The body of an air-driven two-finger gripper hangs on a robot's wrist and lifts 1 kg. Its underside is z = 0, up positive, with the axis at x = y = 0.

- Above: a stem with a Ø24.96 spigot, its shoulder at z = 68 and its end at z = 50. A Ø3 dowel stands 4 out of the end at y = −9. An M5 cross thread faces +y at z = 61.
- Inside: a piston for a Ø25 bore, whose crown rises to z = 39.2. A gland closes the bore from below, Ø24.96 up to z = 15, with a flange Ø28.8 by 3 at the bottom.
- Below: two finger plates on M4 screws at x = ±6.5, y = ±19.5; they also retain the gland.
- Air at 6 bar drives the piston both ways. Both M5 hose nipples go on the −x face, and one M4 hose clip on the +y face.

Wiped with damp cloths. 60 a year.

One block of 6061, 38 by 68 by 68 mm, serves as cylinder, stem socket and finger mount. It is milled from both ends, then drilled and anodised black.

The stem's seat and the cylinder are both Ø25, with 9 mm of metal between them. The cylinder ends at z = 40.5, 1.3 mm above the piston's highest place. Its thinnest outer wall is 6.5 mm, and 6 bar stresses that to only 0.6 × 12.5 / 6.5 = 1.2 MPa.

Both air ports enter the same face at z = 44. One meets a Ø3.5 hole into the cylinder's head. The other meets a riser at y = 20, which runs down to a cross hole at z = 17, just above the gland. All passages are straight drillings. The riser and the cross hole are tapped M6 and M3 at their open ends for plugs, so no pipe is needed for the lower chamber.

A counterbored hole takes the M5 cross screw that locks the stem.

The part in CadQuery (millimetres):

```python
"""Gripper block. Here z = 0 is the wrist's axis, 146 above the block's underside."""

import cadquery as cq

PITCH = {3: 0.5, 4: 0.7, 5: 0.8, 6: 1}  # ISO 261 coarse
CLEARANCE = {5: 5.5}  # ISO 273 medium
COUNTERBORE = {5: 10}


def level(z, way=1):
    """A face square to Z. One that looks down is turned about X, so its y runs the other way."""
    return cq.Plane((0, 0, z), (1, 0, 0), (0, 0, way))


def facing(origin, way):
    return cq.Plane(origin, (0, 1, 0) if way[0] else (1, 0, 0), way)


def corners(dx, dy):
    return [(i * dx / 2, j * dy / 2) for i in (-1, 1) for j in (-1, 1)]


STEM_SPIGOT_D = 25
STEM_END = -96
STEM_LOCK_Z = -85
STEM_PIN, JAW_PIN_D, JAW_PIN_L = [(0, -9)], 3, 8  # a dowel in each end of the stem clocks the gripper
BLOCK_X, BLOCK_Y, BLOCK_TOP, BLOCK_BOTTOM, BLOCK_EDGE = 38, 68, -78, -146, 0.6
CHEEK_SCREWS = corners(13, 39)
CYLINDER_D = 25
CYLINDER_TOP = -105.5
GLAND_TOP = -131
GLAND_FLANGE_D = 29
GLAND_FLANGE_T = 3
PORT_Z = -102
PORT_Y = (0, 20)
PASSAGE_D = 3.5
HOSE_CLIP_AT = (-9, -126)  # (x, z) of its screw on the +y face


def drill(body, plane, at, *steps):
    """Drills like holes down from a plane, each step a (diameter, depth)."""
    for d, depth in steps:
        body = body.copyWorkplane(cq.Workplane(plane)).pushPoints(at).hole(d, depth)
    return body


def tap(body, plane, at, m, thread_depth, depth=0):
    """Tapped holes; the tap drill runs three pitches past the thread unless a depth is given."""
    depth = depth or thread_depth + 3 * PITCH[m]
    return drill(body, plane, at, (m, thread_depth), (m - PITCH[m], depth))


def bore(*points):
    """A round seat from its half section as (r, z)."""
    return cq.Workplane("XZ").polyline(points).close().revolve(360, (0, 0), (0, 1))


body = (
    cq.Workplane("XY", origin=(0, 0, BLOCK_BOTTOM))
    .rect(BLOCK_X, BLOCK_Y)
    .extrude(BLOCK_TOP - BLOCK_BOTTOM)
    .edges("|Z")
    .fillet(BLOCK_EDGE)
)

# stem seat, with a 0.5 lead-in
body = body.cut(bore(
    (0, BLOCK_TOP),
    (STEM_SPIGOT_D / 2 + 0.5, BLOCK_TOP),
    (STEM_SPIGOT_D / 2, BLOCK_TOP - 0.5),
    (STEM_SPIGOT_D / 2, STEM_END - 0.5),
    (0, STEM_END - 0.5),
))

# gland flange and cylinder, with a 0.8 lead-in
flange_seat = BLOCK_BOTTOM + GLAND_FLANGE_T
body = body.cut(bore(
    (0, BLOCK_BOTTOM),
    (GLAND_FLANGE_D / 2, BLOCK_BOTTOM),
    (GLAND_FLANGE_D / 2, flange_seat),
    (CYLINDER_D / 2 + 0.8, flange_seat),
    (CYLINDER_D / 2, flange_seat + 0.8),
    (CYLINDER_D / 2, CYLINDER_TOP),
    (0, CYLINDER_TOP),
))

# cheeks
body = tap(body, level(BLOCK_BOTTOM, -1), CHEEK_SCREWS, 4, 10)

# pin: reamed, with the drill's end 1 deeper
pin_d = JAW_PIN_D + 0.02
body = drill(body, level(STEM_END - 0.5), STEM_PIN, (pin_d, JAW_PIN_L / 2), (pin_d - 0.2, JAW_PIN_L / 2 + 1))

# top passage
body = drill(body, level(CYLINDER_TOP, -1), [(0, 0)], (PASSAGE_D, PORT_Z - CYLINDER_TOP + 1))

# riser
body = tap(body, level(BLOCK_BOTTOM, -1), [(0, -PORT_Y[1])], 6, 7, PORT_Z - BLOCK_BOTTOM + 3)

# ports
body = tap(body, facing((-BLOCK_X / 2, 0, PORT_Z), (-1, 0, 0)), [(y, 0) for y in PORT_Y], 5, 5, BLOCK_X / 2 + 1.5)

# lock
body = (
    body.copyWorkplane(cq.Workplane(facing((0, BLOCK_Y / 2, STEM_LOCK_Z), (0, 1, 0))))
    .pushPoints([(0, 0)])
    .cboreHole(CLEARANCE[5], COUNTERBORE[5], 5.5, 5.5 + 17)
)

# clip
body = tap(body, facing((HOSE_CLIP_AT[0], BLOCK_Y / 2, HOSE_CLIP_AT[1]), (0, 1, 0)), [(0, 0)], 4, 7)

# cross passage
body = tap(body, facing((0, BLOCK_Y / 2, GLAND_TOP + 2), (0, 1, 0)), [(0, 0)], 3, 5, (BLOCK_Y - CYLINDER_D) / 2 + 1)

result = body
```
